Background: a battery pack used outdoors has a charge socket in its side wall. It needs a captive closure against dirt and splashes.

Requirements, from the socket's axis at the wall's outer face:

- The window is 14 mm long and 8.4 mm high with 1 mm corners, centred on the socket, in a wall 2 mm thick.
- The socket's face lies 2.1 mm inside. Its bore is 6 mm, round a 2.1 mm centre pin. Its body is 9 mm square.
- Beside the socket, the space behind the wall is free to a depth of 11.5 mm.
- At one end of the window, from 4.55 mm outward, a floor lies 2.2 mm below the wall's face.
- It opens with a fingernail, swings clear of a plug and cannot be lost.
- It may stand up to 1 mm proud.
- −10 to 50 °C; 2,000 a year.

The closure has to seal, bend and stay attached, so it is one piece of EPDM rubber, pressed from a weighed charge.

A hollow plug, 6.1 mm across, enters the 6 mm socket by 2.3 mm and is to hold by its squeeze. As drawn, that is only 0.1 mm, and pressed rubber of this size varies by about 0.15 mm either way, so some plugs would be loose and their flaps would not stay shut. Before the mould is cut, the plug must grow to 6.3 mm, which leaves a squeeze of at least 0.15 mm. Its 3 mm bore clears the centre pin, but must then grow to 3.5 mm, as the tighter squeeze narrows it.

The plate fills the window except for the last 1.6 mm at one end, where a nail goes in. There the plate thins to a lip 1.3 mm thick, with a gap behind it.

At the other end a leg, 2.2 × 2 mm, runs in beside the socket, where 2.5 mm is free. Its hook stands out 1 mm and meets the inside of the wall after 7.5 mm of travel. By then the plug is 5 mm clear of the socket, and the flap folds aside. The hook is soft enough to be stripped from the mould and pushed in through the window.

The model, in FreeCAD:

```python
"""Charge flap. A nail gets under the lip at its +X end.

The origin is on the socket's axis, 0.1 mm outside the wall's outer face; X runs along the window and Z outward.
"""

import FreeCAD as App
import Part
from FreeCAD import Vector

CHARGE_W = 14
CHARGE_H = 8.4


def plate(x0, x1, z0, z1):
    box = Part.makeBox(x1 - x0, CHARGE_H, z1 - z0, Vector(x0, -CHARGE_H / 2, z0))
    upright = [e for e in box.Edges if abs(e.Vertexes[0].Z - e.Vertexes[1].Z) > 1e-6]
    return box.makeFillet(1, upright)


def slot(x, length, width, height):
    r = width / 2
    x0 = x - length / 2 + r
    x1 = x + length / 2 - r
    wire = Part.Wire([
        Part.LineSegment(Vector(x0, -r, 0), Vector(x1, -r, 0)).toShape(),
        Part.Arc(Vector(x1, -r, 0), Vector(x1 + r, 0, 0), Vector(x1, r, 0)).toShape(),
        Part.LineSegment(Vector(x1, r, 0), Vector(x0, r, 0)).toShape(),
        Part.Arc(Vector(x0, r, 0), Vector(x0 - r, 0, 0), Vector(x0, -r, 0)).toShape(),
    ])
    return Part.Face(wire).extrude(Vector(0, 0, height))


def tether(inner, outer, length):
    """A leg that slides between the socket and the window's edge, until its hook meets the wall."""
    points = [(-inner, -0.6), (-outer, -0.6), (-outer, 1.4 - length), (-outer - 1, 1.4 - length), (-outer - 0.2, -length), (-inner, -length)]
    wire = Part.makePolygon([Vector(x, 1.4, z) for x, z in points + points[:1]])
    return Part.Face(wire).extrude(Vector(0, -2, 0))


FLAP_LIP = 0.9

flap = plate(-CHARGE_W / 2, CHARGE_W / 2 - 1.6, -FLAP_LIP, 0.4)
flap = flap.fuse(plate(-CHARGE_W / 2, 3.6, -2, -FLAP_LIP))
flap = flap.cut(slot(-0.8, 10, 0.8, 0.4))
ring = Part.makeCylinder(6.1 / 2, 2.5, Vector(0, 0, -4.5)).cut(Part.makeCylinder(3 / 2, 2.5, Vector(0, 0, -4.5)))
flap = flap.fuse(ring)
flap = flap.fuse(tether(4.7, CHARGE_W / 2 - 0.1, 11))

result = flap.removeSplitter()
Part.show(result)
```
